The cradle is the tilting frame of a welding positioner's head. Origin: where the tilt axis (x) crosses the table's spindle (z, toward the table); y points to the rear.

- Ends: 8 mm plates carry trunnions on the x axis, in bearings 308 mm apart. Room: x from -107 to 146.
- Worm gearbox, below: top face at z = 36.5 with a 60 mm spigot 2.5 mm high, and four M6 threads on a 75 mm circle. Its body spans y = ±50. Its input flange, x from 2 to 78, sticks out forward to y = -70.
- Bearing carrier, above: a 60 mm spigot 2 mm deep, on the same axis.
- Current brush: a 28 x 58 mm holder passes upward at x = -66. Two M6 screws from below, at y = ±36, hold it in threads in the cradle.
- Torch arm: on a front face at y = -60, four M8 screws at x = 94 and 126, z = 13 and -38.
- Motor cable's clip: on the same face, one M4 screw at x = -72, z = -20.
- Load: 50 kg of work and a 30 kg head.
- 1,000 a year.

Gearbox, carrier and torch arm need one flat deck and one flat front. A channel folded from 5 mm S235 gives both, and the end plates weld into it.

The deck's thickness lets the two spigots, 2.5 and 2 mm, fit into one 60.2 mm hole, so gearbox and carrier centre on the same edge. Four 6.6 mm holes serve both.

The channel is 120 mm wide, which leaves 5 mm on each side of the gearbox. Its walls run from z = 41.5 to -50, so the trunnions sit near mid-height of the end plates.

The front wall is cut away from x = -23 to 80, where the gearbox's input passes. The rear wall stays whole. Bending is 785 N x 0.308 m / 4 = 60 N m, and the rear wall alone would carry that at about 9 MPa.

The brush's opening leaves 0.3 mm round its holder. An M8 thread gets only four turns in 5 mm, so a pad welded behind the front wall lengthens the torch arm's threads.

The part in build123d (millimetres):

```python
"""Cradle."""

from math import cos, radians, sin
from build123d import *

CLEAR = {3: 3.4, 4: 4.5, 5: 5.5, 6: 6.6, 8: 9, 10: 11}
CRADLE_LEFT = -104
CRADLE_RIGHT = 144
CRADLE_Y = 60
CRADLE_TOP = 41.5
CRADLE_LOW = -50
CRADLE_T = 5
DECK = CRADLE_TOP - CRADLE_T
DRIVE_CENTRES = 40
DRIVE_SPIGOT = 60
DRIVE_CIRCLE = 75
MOTOR_SQ = 90
MOTOR_OFFSET = 18
MOTOR_X, MOTOR_EAR = DRIVE_CENTRES - MOTOR_OFFSET, 56
BRUSH_X = -66
HOLDER_T = 28
NOSE_W = 58
HOLDER_SCREWS = [(0, -36), (0, 36)]
CLIP_AT = (-72, -20)
ARM_X = 110
ARM_SCREWS = [(x, z) for x in (-16, 16) for z in (13, -38)]
CUT = Mode.SUBTRACT


def polar(r, angle):
    return r * cos(radians(angle)), r * sin(radians(angle))


def circle_of(d, count, start=0):
    return [polar(d / 2, start + 360 * k / count) for k in range(count)]


def outline(points):
    """A polygon; a third number rounds that corner."""
    with BuildSketch(mode=Mode.PRIVATE) as sketch:
        Polygon(*[p[:2] for p in points], align=None)
        for x, y, r in (p for p in points if len(p) == 3):
            fillet(sketch.vertices().sort_by_distance((x, y, 0))[0], r)
    return sketch.sketch


def rect(x0, y0, x1, y1, *r):
    return [(x0, y0, *r), (x1, y0, *r), (x1, y1, *r), (x0, y1, *r)]


def oblong(w, h, *r):
    return rect(-w / 2, -h / 2, w / 2, h / 2, *r)


def prism(shape, z0, z1, at=((0, 0),), on=Plane.XY, mode=Mode.ADD):
    with BuildSketch(on.offset(z0)) as sketch:
        with Locations(*at):
            add(outline(shape) if isinstance(shape, list) else shape)
    extrude(sketch.sketch, z1 - z0, dir=on.z_dir, mode=mode)


def boss(d, z0, z1, at=((0, 0),), on=Plane.XY, mode=Mode.ADD):
    prism(Face(Wire.make_circle(d / 2)), z0, z1, at, on, mode)


def hole(d, z0, z1, at=((0, 0),), on=Plane.XY):
    boss(d, z0, z1, at, on, CUT)


def folded(corners, t, z0, z1, on):
    """Sheet bent round these outside corners, taken anticlockwise; the inside radius is one thickness."""
    with BuildSketch(on.offset(z0)) as section:
        with BuildLine():
            FilletPolyline(*corners, radius=2 * t)
            offset(amount=t, side=Side.LEFT)
        make_face()
    extrude(section.sketch, z1 - z0, dir=on.z_dir)


DECK_SCREWS = circle_of(DRIVE_CIRCLE, 4, 45)
ARM_HOLES = [(ARM_X + x, z) for x, z in ARM_SCREWS]

with BuildPart() as cradle:
    folded([(CRADLE_Y, CRADLE_LOW), (CRADLE_Y, CRADLE_TOP), (-CRADLE_Y, CRADLE_TOP), (-CRADLE_Y, CRADLE_LOW)], CRADLE_T, CRADLE_LEFT, CRADLE_RIGHT, Plane.YZ)
    prism(rect(MOTOR_X - MOTOR_SQ / 2, -2 * CRADLE_Y, MOTOR_X + MOTOR_EAR + 2, -44, 3), CRADLE_LOW, CRADLE_TOP, mode=CUT)
    hole(DRIVE_SPIGOT + 0.2, DECK, CRADLE_TOP)
    hole(CLEAR[6], DECK, CRADLE_TOP, DECK_SCREWS)
    prism(oblong(HOLDER_T + 0.6, NOSE_W + 0.6, 6), DECK, CRADLE_TOP, [(BRUSH_X, 0)], mode=CUT)
    hole(6, DECK, CRADLE_TOP, [(BRUSH_X, y) for _, y in HOLDER_SCREWS])
    hole(8, CRADLE_Y - CRADLE_T, CRADLE_Y, ARM_HOLES, Plane.XZ)
    hole(4, CRADLE_Y - CRADLE_T, CRADLE_Y, [CLIP_AT], Plane.XZ)

result = cradle.part
```
